Design the lid of a terminal box on a machine tool's oil pump. It is taken off to wire the pump on site and must then keep coolant splashes away from 380 V terminals, to IP54. Datum is the middle of the box's mouth, level with its edge; x right, y back. The mouth measures 81.1 x 76.1 mm outside. On it lies a foam gasket of the same outline, 1.5 mm thick, which should be squeezed to 1 mm and no further. Four posts end level with the mouth at (±35, -28) and (±35, 32.5). Each has a 2.8 mm hole, 12 mm deep, for a 3.5 mm screw for plastics, and the gasket has a 6.4 mm hole there. To the right, a motor cover starts at x = 45. Annual quantity is 3,000.

The gasket works only if its squeeze is right, and that should not depend on whoever tightens the screws. So a collar 6 mm across and 1 mm high surrounds each screw hole. It passes through the gasket and lands on the post, which fixes the gap at 1 mm and stops the screws from bowing the plate.

The top is moulded flat in ABS V0, flame-retardant because live terminals lie beneath. The plate is 2.5 mm thick. Its rim hangs 2 mm down, which covers the 1 mm gap and overlaps the box by another 1 mm, so splashes do not strike the foam directly. Inside, the rim is 0.5 mm larger than the mouth.

The screws are countersunk, and plate and collar together are 3.5 mm thick. A screw 13 mm long therefore reaches 9.5 mm into the 12 mm hole.

CAD program (build123d, mm):

```python
"""Box top. z = 0 is the plate's underside, 1 mm above the edge of the box's mouth."""

from math import radians, tan
from build123d import *

CUT = Mode.SUBTRACT
WALL = 2.5
DRAFT = 0.5
PLINTH_H, LEDGE = 24, 1.3
BOX_W = 85
BOX_D = 80
BOX_H = 99
POSTS = [(x, y) for x in (-35, 35) for y in (-28, 32.5)]
TOP_RIM = 2
FOAM_GAP = 1
COLLAR_D = 6


def lean(height, angle=DRAFT):
    return abs(height) * tan(radians(angle))


MOUTH_W, MOUTH_D = (size - 2 * LEDGE - 2 * lean(BOX_H - PLINTH_H) for size in (BOX_W, BOX_D))


def turned(*profile, mode=Mode.ADD):
    with BuildPart() as feature:
        with BuildSketch(Plane.XZ):
            Polygon(*profile, align=None)
        revolve(axis=Axis.Z)
    add(feature.part, mode=mode)


def block(w, d, r, z0, z1, taper=0, mode=Mode.ADD):
    with BuildPart() as feature:
        with BuildSketch():
            RectangleRounded(w, d, r) if r else Rectangle(w, d)
        extrude(amount=abs(z1 - z0))
        if taper:
            draft(feature.faces().sort_by(Axis.Z)[1:-1], Plane.XY, taper)
    add(Pos(0, 0, z0) * Rot(180 * (z1 < z0), 0, 0) * feature.part, mode=mode)


def boss(d, z0, z1, taper=0, mode=Mode.ADD):
    turned((0, z0), (d / 2, z0), (d / 2 - lean(z1 - z0, taper), z1), (0, z1), mode=mode)


with BuildPart() as top:
    block(MOUTH_W + 3.2, MOUTH_D + 3.2, 2.5, -TOP_RIM, WALL, 1)
    fillet(top.edges().group_by(Axis.Z)[-1], 0.8)
    block(MOUTH_W + 0.5, MOUTH_D + 0.5, 1.2, -TOP_RIM, 0, 1, CUT)
    with Locations(*POSTS):
        boss(COLLAR_D, 0, -FOAM_GAP, 1)
    with Locations((0, 0, WALL)), Locations(*POSTS):
        CounterSinkHole(3.8 / 2, 7 / 2, counter_sink_angle=90)

result = top.part
```
